Diluent leaves a syringe in front of a pump housing and has to enter that housing through its lid. This line joins the two. The datum is the mouth of the syringe's fitting, on the syringe's axis, which points up.

- The fitting takes a 6 mm tube, pushed in 12 mm.
- The other fitting also takes a 6 mm tube, 12 mm deep. Its mouth faces up at x 32.5, y 126, z 60, under the lid.
- The tube enters the lid from above, through a grommet directly over that mouth.
- The housing begins 34 mm behind the datum, spans x ±43, and its top is at z 67.
- Pressure is 3 bar, with aqueous reagents and up to 8 mL/s.
- Users will lean on it and wipe round it.
- It must keep its shape when the lid is lifted.
- 100 a year.

People will lean on this line, so it should be stiff and hold its own shape. I use 316 stainless tube, 6 mm outside with a 1.5 mm wall, which reagents do not attack. Push-in collets would not hold plain ends safely: their teeth can skid on hard, smooth steel, so a lean or a tug could pull the line out under pressure. Each end therefore has a groove for the teeth, 0.25 mm deep and 1.5 mm wide, and a 0.5 mm outside chamfer to spare the seal. The groove begins 7 mm from the end, which is my assumption: each fitting's maker gives the true distance, and `GROOVE_AT` must be set to it before the line is made. The 3 mm bore passes 8 mL/s at about 1.1 m/s.

The route has four right-angle bends: to the right, up, back and down. All have a 9 mm centre-line radius, so one bending former serves. Moving sideways first brings the tube into line with the lid's hole, so the long run goes straight back.

That run lies 78 mm above the datum. Its underside clears the lid by 8 mm, enough to wipe beneath. The first leg has 24 mm straight and the last 21 mm, so each fitting gets its 12 mm of straight tube. The developed length is about 263 mm.

The part in CadQuery (millimetres):

```python
"""Syringe line. Drawn where it stands in the machine: the datum, the mouth of the syringe's fitting, is at (60, 48, 303). Each end goes into a push-in fitting."""

import cadquery as cq

COLUMN_X = 60
SYRINGE_Y = 48
GUARD_T = 2
HOLDER_Z = 268
HOLDER_T = 16
LINE_X = 92.5
LINE_IN_Y = 174
LINE_D, LINE_WALL, LINE_BEND, LINE_LOW, LINE_HIGH = 6, 1.5, 9, 324, 381  # the bent tube from the syringe over the lid
SYRINGE_FITTING_H, LINE_GRIP, LINE_END = 17, 12, 351
GROOVE_AT = (7, 7)  # from the tube's end at the syringe, and under the lid; assumed, to be set to each fitting maker's figure
GROOVE_W, GROOVE_DEEP, LINE_CHAMFER = 1.5, 0.25, 0.5  # the collets' teeth catch in the grooves; the chamfers spare the seals


def line_corners():
    start = HOLDER_Z + HOLDER_T + GUARD_T + SYRINGE_FITTING_H - LINE_GRIP
    return [(COLUMN_X, SYRINGE_Y, start), (COLUMN_X, SYRINGE_Y, LINE_LOW), (LINE_X, SYRINGE_Y, LINE_LOW), (LINE_X, SYRINGE_Y, LINE_HIGH), (LINE_X, LINE_IN_Y, LINE_HIGH), (LINE_X, LINE_IN_Y, LINE_END)]


path = cq.Wire.makePolygon([cq.Vector(*corner) for corner in line_corners()]).fillet(LINE_BEND)
tube = (
    cq.Workplane("XY", origin=line_corners()[0])
    .circle(LINE_D / 2)
    .circle(LINE_D / 2 - LINE_WALL)
    .sweep(path)
)
end_edges = [edge for face in tube.faces("%PLANE").vals() for edge in face.outerWire().Edges()]
tube = tube.newObject(end_edges).chamfer(LINE_CHAMFER)

for (x, y, z), up in zip((line_corners()[0], line_corners()[-1]), GROOVE_AT):  # the tube rises from both its ends
    groove = (
        cq.Workplane("XY", origin=(x, y, z + up))
        .circle(LINE_D / 2 + 1)
        .circle(LINE_D / 2 - GROOVE_DEEP)
        .extrude(GROOVE_W)
    )
    tube = tube.cut(groove)

result = tube
```
